- Three of these hang a mist-making tray under the lid of a disinfectant tank.
- Datum: underside of the lid, z = 0, on the tank's axis.
- Lid: polypropylene, 6 mm thick, reachable from above.
- Tray floor: PVC, 2 mm thick, upper face at z = -133 mm, reachable from below before the tray goes into the tank.
- Positions: on a 68 mm radius, at 30°, 150° and 270°.
- Ultrasonic heads of 46 mm diameter stand on the tray at 52 mm radius, every 60° from 0°.
- Load: the tray with heads, pump and liquid weighs about 2 kg, so 7 N each. A hard stop adds about 2 N sideways on each.
- Always in fog and splashes of disinfectant.
- 600 a year.

Constant fog rules out plated steel, and the load is tiny, so a plain plastic rod will do. I use HDPE bar, faced to 133 mm and drilled at both ends on the lathe.

Stiffness matters more than strength. At 12 mm diameter, 2 N sideways moves the tray about 0.4 mm; an 8 mm rod would let it move five times as far. The nearest head leaves 11.7 mm from the rod's centre, so a 12 mm rod still has 5.7 mm of space around it for liquid.

Each end has a 3.3 mm pilot hole, 17 mm deep, for a 4.2 × 16 mm stainless tapping screw. Through the tray's floor the screw reaches 14 mm into the rod, and through the lid 10 mm, so neither touches bottom. Both ends are alike, and the rod can't be fitted the wrong way up. The rims have a 0.5 mm chamfer.

The model, in build123d:

```python
"""Tray hanger, standing on z = 0: its lower end, on the tray's floor. The lid's underside lies on its top end.

The origin is on the rod's own axis. The heights named _Z are counted from the ground and only give the rod's length.
"""

from build123d import *

UP = (0, 0, 1)
DOWN = (0, 0, -1)
STANDING = (Align.CENTER, Align.CENTER, Align.MIN)
PILOT = {2.9: 2.3, 4.2: 3.3}
SKIN = 0.06  # room on the free side of a formed wall, which comes out a little full
TOP_T = 6
DECK_Z = 256
DECK_TOP = DECK_Z + TOP_T
TRAY_WALL = 2
TANK_H = 252
TANK_STEP = 6
TANK_Z = DECK_TOP + SKIN + TRAY_WALL
TANK_SHOULDER = TANK_Z + TANK_H
TANK_TOP = TANK_SHOULDER + TANK_STEP
LID_WASHER_T = 1
RIVET_HEAD_T = 1
LID_Z = TANK_TOP + RIVET_HEAD_T + LID_WASHER_T  # the lid is clamped on these, with its gasket squeezed by a third
TRAY_Z = 389
TRAY_FLOOR = TRAY_Z + TRAY_WALL
HANGER_D = 12
HANGER_L = LID_Z - TRAY_FLOOR
HANGER_PILOT = 17


def at(x, y, z, way=UP):
    """The place whose own z points that way."""
    return Location(Plane((x, y, z), z_dir=way))


def drill(places, d, depth=None):
    with Locations(*places):
        Hole(d / 2, depth)


with BuildPart() as hanger:
    Cylinder(HANGER_D / 2, HANGER_L, align=STANDING)
    chamfer(hanger.edges().filter_by(GeomType.CIRCLE), 0.5)
    drill([at(0, 0, HANGER_L), at(0, 0, 0, DOWN)], PILOT[4.2], HANGER_PILOT)

result = hanger.part
```
